- One of four posts that hold a small petrol engine behind a drone's firewall.
- Front end: a rubber mount's face, with an M6 stud 18 mm long.
- Rear end: the engine's 6 mm mounting plate, 102 mm behind that face, held by an M5 × 16 screw.
- The posts stand at the corners of an 80 × 65 mm rectangle. Each passes through a 28 mm hole in the stern skin and must not touch it while the engine shakes.
- Engine with propeller: 2.7 kg, centred about 95 mm aft of the plate's front. At 3.8 g that is about 101 N across the four posts, plus 140 N of propeller thrust along them.
- There is no room for a spanner in the 28 mm hole, but the posts are open to the side farther aft.
- A 1.5 mm safety wire must be able to thread through.
- Heat and oil; 120 a year.

The post is a round spacer with a thread at each end, so I turn it from 6061-T6 bar, which doesn't mind heat or oil. Its length is the 102 mm between mount and engine.

At 14 mm in diameter it leaves 7 mm all round in the stern's hole for movement on the rubber. A quarter of 101 N at the far end gives 25 N × 102 mm = 2,600 N mm. Where the M6 thread hollows the post, the modulus is about 260 mm³, so bending is only 10 MPa. The engine's overhang and the thrust add under 2 MPa along the post.

Both threads are 20 mm deep. The 18 mm stud therefore can't bottom before the faces meet, and the M5 screw gets 10 mm of thread.

A 4 mm cross hole at mid-length takes a tommy bar for tightening, so no spanner flats are needed. The post is only seated lightly on the M6 stud, because torque there twists the mount's rubber and can tear its bond. The bar then holds the post while the M5 screw is tightened, and after that the engine's plate keeps it from unscrewing. In the two upper posts it later takes the safety wire.

The part in CadQuery (millimetres):

```python
"""Engine standoff. M6 on the isolator's stud, M5 for the engine, and a cross hole for a tommy bar and the safety wire."""

import cadquery as cq

THICK_PLY = 6
FIREWALL_Y = 256
ENGINE_Y = 384
ISOLATOR = 20
STANDOFF_D = 14
STANDOFF_TAPPED = 20
STANDOFF_DRILLED = 24
STANDOFF = ENGINE_Y - FIREWALL_Y - THICK_PLY - ISOLATOR


def turned(profile):
    """A revolve of (diameter, z) points about the z axis."""
    return (
        cq.Workplane("XZ")
        .polyline([(d / 2, z) for d, z in profile])
        .close()
        .revolve(360, (0, 0, 0), (0, 1, 0))
    )


def tapped(d, core):
    """A tapped hole up from the origin, with its drilled end."""
    return turned([(0, 0), (d, 0), (d, STANDOFF_TAPPED), (core, STANDOFF_TAPPED), (core, STANDOFF_DRILLED), (0, STANDOFF_DRILLED + 0.3 * core)])


post = (
    cq.Workplane("XY")
    .circle(STANDOFF_D / 2)
    .extrude(STANDOFF)
    .faces("<Z or >Z")
    .edges()
    .chamfer(0.5)
    .cut(tapped(6, 5))
    .cut(tapped(5, 4.2).rotate((0, 0, 0), (1, 0, 0), 180).translate((0, 0, STANDOFF)))
)
cross_hole = cq.Workplane("YZ", origin=(0, 0, STANDOFF / 2)).circle(4 / 2).extrude(STANDOFF_D, both=True)

result = post.cut(cross_hole)
```
